Design the finger grip for a small handwheel that cranks a rotary table. The wheel's rim is 11 mm thick, with an M6 x 1 thread right through it, parallel to the wheel's axis and 21 mm from it. The outer face of the rim is the datum. On the axis a 10 mm shaft end sticks out 19 mm from that face, and fingers must fit between it and the grip.

The hand pushes with up to 60 N, sometimes near the grip's end, and turns at up to 100 rpm. Nothing may stand out behind the rim. The grip is handled with oily fingers, has to resist light rust, and should cost very little. 1,500 a year.

A plain pin in one piece is the cheapest grip that does the job: turned and threaded from free-cutting steel bar, then blackened. It does not spin on its stud, so the fingers slide round it, which is acceptable on a wheel this small. Their drag tends to unscrew it when the wheel turns clockwise, so the stud is degreased and glued in with threadlocker.

The grip is 7.5 mm across and 27 mm long, enough for thumb and forefinger. A shaft end that sticks out leaves only 12 mm beside it, and an adult finger can be 20 mm thick, so that gap is up to 8 mm too small. A thinner grip can't cure this, as the shaft's surface is only 16 mm from the grip's axis. The shaft's designer is therefore asked to make the shaft 19 mm shorter, so that it ends flush with the rim's outer face and still fills the wheel's bore. The grip then stands alone on that face, with room for the fingers all round. Its shoulder seats on the rim, and the M6 stud is 10 mm long, so it ends 1 mm short of the back face.

A relief 2 mm wide and 4.6 mm across lets the thread run out and the shoulder seat. It is also the weakest section: 60 N at the far end, 29 mm away, bends it with 1.74 N m, or about 180 MPa. Drawn bar carries that. A 1 mm chamfer takes the edge off the free end.

The part in CadQuery (millimetres):

```python
"""Handle."""

import cadquery as cq

EDGE = 0.5
BIG_EDGE = 1
RELIEF_W = 2
RELIEF_DEEP = 0.7
HANDLE_D = 7.5
HANDLE_L = 27
HANDLE_M = 6
HANDLE_STUD = 10

neck = HANDLE_M - 2 * RELIEF_DEEP

stud = (
    cq.Workplane("XY", origin=(0, 0, -HANDLE_STUD))
    .circle(HANDLE_M / 2)
    .extrude(HANDLE_STUD - RELIEF_W)
    .faces("<Z")
    .edges()
    .chamfer(EDGE)
    .faces(">Z")
    .workplane()
    .circle(neck / 2)
    .extrude(RELIEF_W)
)

result = (
    cq.Workplane("XY")
    .circle(HANDLE_D / 2)
    .extrude(HANDLE_L)
    .faces(">Z")
    .edges()
    .chamfer(BIG_EDGE)
    .union(stud)
)
```
